Wanted: the axle of a small propeller drive, 800,000 a year. It spins upright at up to 12,800 rpm in two oiled bronze bushes.

Heights are from the underside of the lower bush. The bushes have a 1.5 mm bore and fill 0 to 2 and 16.5 to 18.5. An acetal gear wheel with its underside at 19.4 is fixed to the axle on the bench. It has a bore of 1.34 mm, 5.1 deep, and carries the propeller itself, so the axle passes no drive torque. Axle and wheel are then dropped in from above. A bought slit washer, 1.2 mm bore, 2.6 outside and 0.25 thick, holds them from below.

Lift is 0.21 N upward. A crash may push the propeller sideways with 5.5 N at height 31. Total end float should be 0.3 mm, whatever the press does. The leg that surrounds the axle ends at -1.2; stay above that. Some damp is possible.

Headed wire suits this shape and number: the dies draw down shank and tip and upset the collar between them. Stainless 304 stands the damp.

The shank is 1.46 mm, with 0.04 of play in the bushes. The collar is 2.5 mm across, from 18.65 to 19.4. The wheel is pressed down onto it, so collar and groove set the float, not the press: 0.15 mm under the collar and 0.15 over the washer. The rolled groove is 1.18 mm across and 0.35 wide, and the end below it tapers to let the washer on.

The tip is 1.4 mm across and 4.6 long, knurled, and 0.06 larger than the wheel's bore. The crash load stresses it most where it leaves the collar: 5.5 N x 11.6 mm = 64 N mm. Over a section modulus of 0.27 mm³ that is about 240 MPa, which cold-worked 304 carries. The whole axle is 25 mm long and ends at -1.0.

CAD program (build123d, mm):

```python
"""Axle. The underside of the lower bush is at z = 2, so z is 2 more than the heights in the brief."""

from functools import cache
from build123d import *

WHEEL_Z = 21.4
BUSH_L = 2
BUSH_Z = (2, 18.5)
AXLE_D, AXLE_COLLAR_D, AXLE_TIP_D, AXLE_TIP_L, AXLE_END_L = 1.46, 2.5, 1.4, 4.6, 0.6
AXLE_GROOVE_D, AXLE_GROOVE_W = 1.18, 0.35
CLIP_BORE = 1.2
CLIP_T = 0.25
END_PLAY = 0.15  # at each bush: under the axle's collar, and over the clip
CLIP_Z = BUSH_Z[0] - END_PLAY - CLIP_T


def axle_profile():
    """r and z without the groove: the wheel is pressed on the knurled tip down to the collar, which lies on the upper bush at rest."""
    foot, under, top = CLIP_Z - AXLE_END_L, BUSH_Z[1] + BUSH_L + END_PLAY, WHEEL_Z + AXLE_TIP_L
    shank, collar, tip = AXLE_D / 2, AXLE_COLLAR_D / 2, AXLE_TIP_D / 2
    return [(0, foot), (CLIP_BORE / 2 - 0.1, foot), (shank, foot + 0.4), (shank, under), (collar - 0.15, under), (collar, under + 0.15), (collar, WHEEL_Z),
            (tip, WHEEL_Z), (tip, top - 0.3), (tip - 0.15, top), (0, top)]


@cache
def make_axle():
    with BuildPart() as axle:
        with BuildSketch(Plane.XZ):
            Polygon(*axle_profile(), align=None)
            with Locations((AXLE_GROOVE_D / 2, CLIP_Z)):
                Rectangle(AXLE_D, AXLE_GROOVE_W, align=Align.MIN, mode=Mode.SUBTRACT)
        revolve(axis=Axis.Z)
    return axle.part


result = make_axle()
```
